Fork for the end of a short-stroke air cylinder, which tilts a sensor frame by 4.3° in a wafer-pod opener.

Datum: the axis of the cross pin; mm. The cylinder's rod points down at it from above. The rod is 8 across, has an M4 thread 10 deep, and ends 21 above the datum. The pin is 5 across and 20 long, and is to sit tight in the fork. A bronze roller, 8 across and 10 long, turns on it inside the slot of a blade 10 thick. The blade's upper edge is 8 above the datum and tilts with the frame.

The cylinder pushes with 100 N over 10 mm, a few times an hour, in clean air. The fork must be removable from the rod with the pin out. We build 400 a year.

With 100 N to carry, room decides the shape rather than strength. The fork is a block of 6061-T6, 20 x 14 mm and 28 high, milled from bar, tumbled and anodised.

Its slot is 10.5 mm wide, 0.25 a side for the blade, and leaves two cheeks of 4.75 mm. The pin's seat is reamed 0.02 mm under size through both cheeks before the slot parts them, so the two halves stay in line and grip the pin.

The roof is 6 mm thick with a 4.5 mm hole. An M4 screw goes up through it from inside the slot, which is free once pin and blade are out. Its head, 4 mm high, ends 11 above the pin, 3 over the blade's edge.

Across the roof 100 N bends the metal beside the hole with about 7 MPa.

CAD program (FreeCAD, mm):

```python
"""Mapper clevis."""

import FreeCAD as App
import Part
from FreeCAD import Vector

CLEAR = {2: 2.4, 3: 3.4, 4: 4.5, 5: 5.5, 6: 6.6, 8: 9}
PIN_GRIP = 0.02
LEAD_IN = 0.5
SLOT_PIN_D = 5
MAPPER_BLADE_T = 10
CLEVIS_W = 20
CLEVIS_TOP = 21
CLEVIS_ROOF = 6


def pair(half, middle=0):
    return (middle - half, middle + half)


def block(xs, ys, zs):
    return Part.makeBox(xs[1] - xs[0], ys[1] - ys[0], zs[1] - zs[0], Vector(xs[0], ys[0], zs[0]))


def drill(place, way, d, depth):
    return Part.makeCylinder(d / 2, depth, place, way)


def lead_in(place, way, d):
    return Part.makeCone(d / 2 + LEAD_IN, d / 2, LEAD_IN, place, way)


def ream(place, way, d, depth):
    return drill(place, way, d, depth).fuse(lead_in(place, way, d))


clevis = block(pair(CLEVIS_W / 2), pair(7), (-7, CLEVIS_TOP))
clevis = clevis.cut(block(pair(MAPPER_BLADE_T / 2 + 0.25), pair(7), (-7, CLEVIS_TOP - CLEVIS_ROOF)))
clevis = clevis.cut(ream(Vector(-CLEVIS_W / 2, 0, 0), Vector(1, 0, 0), SLOT_PIN_D - PIN_GRIP, CLEVIS_W))
clevis = clevis.cut(drill(Vector(0, 0, CLEVIS_TOP), Vector(0, 0, -1), CLEAR[4], CLEVIS_ROOF))

result = clevis.removeSplitter()
Part.show(result)
```
